Turned with a drum key, this part draws a drum's hoop down and sets the pitch. Distances are downward from the top of a loose washer on the hoop, 5.8 mm in the bore and 11 mm outside, with a 6.5 mm hole in the hoop below it. A nut threaded No. 12-24 (5.5 mm x 24 per inch) lies from 44 to 61 mm, and the space beneath it is closed at 77 mm. The working pull is 300 N, and the hoop may have to come down 5 mm more. When a new head is fitted the hoop starts well above its final height. The key takes a 5.5 mm square. Eight to a drum make 40,000 a year.

At 40,000 a year, cold heading and thread rolling make this part with hardly any waste, in low-carbon steel that is then chromed.

Under the collar it is 65 mm long. The tip passes 4 mm beyond the nut, so all 17 mm of nut thread is used, and 12 mm of room is left below. After 5 mm more draw-down there is still 7 mm. The tip can catch the nut with the hoop 21 mm too high, which helps with a new head.

The lower 45 mm is threaded. The shank above is 4.7 mm, the same as the blank for rolling, so the wire needs no second diameter. At the thread's root, about 4.2 mm, 300 N gives 22 MPa.

A 9 mm collar bears on the washer. The 5.5 mm square is 7 mm high, with its corners coned off to lead the key on.

CAD program (CadQuery, mm):

```python
"""Tension rod."""

import cadquery as cq

ROD_D = 5.5
ROD_L = 65
ROD_THREAD = 45
ROD_SHANK = 4.7  # also the thread's blank, which stays within class 2A when plated
KEY_SQUARE, KEY_H, COLLAR_D, COLLAR_H = 5.5, 7, 9, 1.6

key = (
    cq.Workplane("XY", origin=(0, 0, COLLAR_H))
    .rect(KEY_SQUARE, KEY_SQUARE)
    .extrude(KEY_H)
    .edges("|Z")
    .fillet(0.6)
)
# the corners are coned off to lead the key on
cone = cq.Solid.makeCone(KEY_SQUARE / 2 + KEY_H - 0.5, KEY_SQUARE / 2 - 0.5, KEY_H, pnt=cq.Vector(0, 0, COLLAR_H))
key = key.intersect(cq.Workplane(obj=cone))

rod = (
    cq.Workplane("XZ")
    .polyline([
        (0, -ROD_L), (ROD_D / 2 - 0.6, -ROD_L), (ROD_D / 2, -ROD_L + 0.6),
        (ROD_D / 2, ROD_THREAD - ROD_L), (ROD_SHANK / 2, ROD_THREAD - ROD_L), (ROD_SHANK / 2, 0),
        (COLLAR_D / 2, 0), (COLLAR_D / 2, COLLAR_H), (0, COLLAR_H),
    ])
    .close()
    .revolve(360, (0, 0), (0, 1))
    .edges(cq.selectors.RadiusNthSelector(-1))
    .fillet(0.4)
)

result = rod.union(key)
```
